Needed: a small plain bearing for the free side of a servo joint, 2,800 a year at fourteen per robot. It runs dry, indoors, and swings back and forth; it never spins continuously.

It presses into an aluminium disc from the back. The seat there is 7.5 in diameter and 1.7 deep, with a shoulder at its end that leaves a 6.6 hole. The journal is either a moulded boss of 4.95, in nylon with 30 % glass fibre, or a bronze stud of 5.1, both 2.5 long with a lead chamfer. The same part must suit both.

A fixed thrust pad faces the disc, 0.7 from its back. The joint should float about 0.2 before anything touches the pad, and the metal disc must never be what touches. Radial load reaches 15 N.

Acetal runs dry on both nylon and bronze and presses in without cracking, so the bush is turned from acetal rod. The glass in the boss scours acetal, so there the bush wears faster than it would on plain nylon, and it is the part to renew when the joint grows slack. Bore and outside are cut in one chucking, which keeps them concentric.

The outside is 7.55 mm, 0.05 over the seat. Pressing closes the bore by about as much, so I ream it to 5.2 and count on 5.15. That leaves 0.2 mm of play on the moulded boss and 0.05 on the bronze stud; the looser fit allows for the scatter of moulded bosses.

The length follows from the stack: 1.7 of seat plus 0.7 to the pad less 0.2 of float makes 2.2 mm. The bush then stands 0.5 mm out of the disc and is its thrust face too.

At 15 N the pressure on the smaller journal is 15 / (4.95 x 1.9) = 1.6 MPa, low for acetal. Every edge has a 0.15 mm chamfer and both ends are alike, so it cannot be pressed in the wrong way round.

CAD program (build123d, mm):

```python
"""Idler bush. The idler's sliding face, alike at both ends"""

from build123d import *

REAR_PAD = 11.1
PIVOT_END = 13.6
FORK_IN = 14.3
BUSH_BORE, BUSH_SEAT, BUSH_PRESS, BUSH_EDGE = 5.2, 7.5, 0.05, 0.15  # it runs dry on the moulded boss with 0.25 of play, 0.2 once pressed in
IDLER_FLOAT = 0.2  # the idler (the aluminium disc) can move so far before the bush touches the thrust pad
IDLER_RECESS = FORK_IN - PIVOT_END + 0.1
BUSH_L = FORK_IN - IDLER_RECESS - IDLER_FLOAT - REAR_PAD  # it stands out of the idler's back, as its thrust face
UPRIGHT = (Align.CENTER, Align.CENTER, Align.MIN)

with BuildPart() as bush:
    Cylinder((BUSH_SEAT + BUSH_PRESS) / 2, BUSH_L, align=UPRIGHT)
    Hole(BUSH_BORE / 2)
    chamfer(bush.edges().filter_by(GeomType.CIRCLE), BUSH_EDGE)

result = bush.part
```
